The roof lids over a demining machine's engine have air slots. Stones and fragments that drop through a slot must be stopped before they reach the engine, while the air still gets in.

Datum: middle of the lid, x along the machine.

- The lid has two rows of 16 slots, each 20 mm wide in x and 400 mm long in y, at 50 mm spacing, symmetrical about the middle. The rows' centres are at y ±250.
- Two welded rails, 840 long, 10 thick and 20 high, hang under the lid at y ±480. The part is welded beneath them.
- The roof opening below is 1,200 mm wide.
- A framed wire screen of 2 mm mesh is bolted on top of the lid, over its slots.
- Free air area: no less than the lid's 0.25 m².
- Seen from straight above, no slot may be open.
- Mass at most 32 kg, since the lid is lifted with it.
- 8 a year.

Straight down nothing may pass, yet the air needs as much area as before. The answer is a second slotted plate, shifted by half a spacing.

It has two rows of 17 slots, 20 × 400 mm at 50 mm spacing. That leaves bars 30 mm wide, each centred under a slot of the lid and covering it by 5 mm on both sides. Air turns sideways through the 20 mm gap that the rails give, on both sides of every bar, and then goes down. The 34 slots total 0.27 m².

Flat bars would stop a straight fall, but hold nothing. A stone under 20 mm could roll off a bar into the next slot, and a small one that comes in more than 14° off plumb along the machine (5 mm sideways in 20 mm of drop) could miss the bar. So a lip 8 mm high runs along both edges of every bar, and makes it a trough. The lips reach to 2 mm from the rails, which shut the troughs' ends but let rain out.

Between lip and lid 12 mm stay open. A stone over 12 mm can't pass there, and a smaller one has its middle below the lip's top, so it doesn't roll over. The air has 0.31 m² above the lips (32 slots × 2 sides × 400 × 12 mm), more than in the slots.

A stone under 12 mm can still get past a lip if it bounces, if the trough is full, or if it comes in more than 21° off plumb (4.5 mm sideways in 12 mm of drop). The part alone doesn't keep these from the engine. The screen on the lid must, so the engine isn't run with the screen off or torn. Whenever the screen is off for cleaning, the troughs are sucked empty through the lid's slots.

A falling fragment hits the bars edge-on or flat at speed, so the plate is wear steel of 450 HB. At 6 mm it weighs about 28 kg and its lips 3, together 31 and within the limit; with an 8 mm plate they would weigh 40.

Outside it measures 860 × 1,000 mm, which reaches past both rails. The laser cuts slots and outline in one go. At 6 mm the hard steel needs no preheat: it is welded dry and at room temperature, with low-hydrogen wire. The lips are 1.5 mm strips of mild steel, stitch-welded from the trough's side before the plate goes under its rails.

The part in CadQuery (millimetres):

```python
"""Lid baffle."""

import cadquery as cq

VENT = (400, 20)
VENT_PITCH = 50
VENT_COUNT = 16
VENT_ROWS = 500
BAFFLE = (860, 1000)
BAFFLE_T = 6
LIP = (1.5, 946, 8)  # thickness, length between the rails, height
LIP_X = (VENT_PITCH - VENT[1] - LIP[0]) / 2 - 0.5  # from a bar's middle; the lip stands 0.5 in from the slot


def vents(count, depth):
    """Two rows of air slots, as a tool to cut with."""
    return cq.Workplane("XY").rarray(VENT_PITCH, VENT_ROWS, count, 2).slot2D(*VENT, 90).extrude(depth)


# its bars lie under the lid's slots and stop what falls through them
baffle = (
    cq.Workplane("XY")
    .rect(*BAFFLE)
    .extrude(BAFFLE_T)
    .edges("|Z")
    .fillet(10)
    .cut(vents(VENT_COUNT + 1, BAFFLE_T))
)

# lips make each bar a trough, so that stones don't roll off
lips = (
    cq.Workplane("XY", origin=(0, 0, BAFFLE_T))
    .pushPoints([(VENT_PITCH * (k + 0.5) + x, 0) for k in range(-VENT_COUNT // 2, VENT_COUNT // 2) for x in (-LIP_X, LIP_X)])
    .rect(*LIP[:2])
    .extrude(LIP[2])
)

result = baffle.union(lips)
```
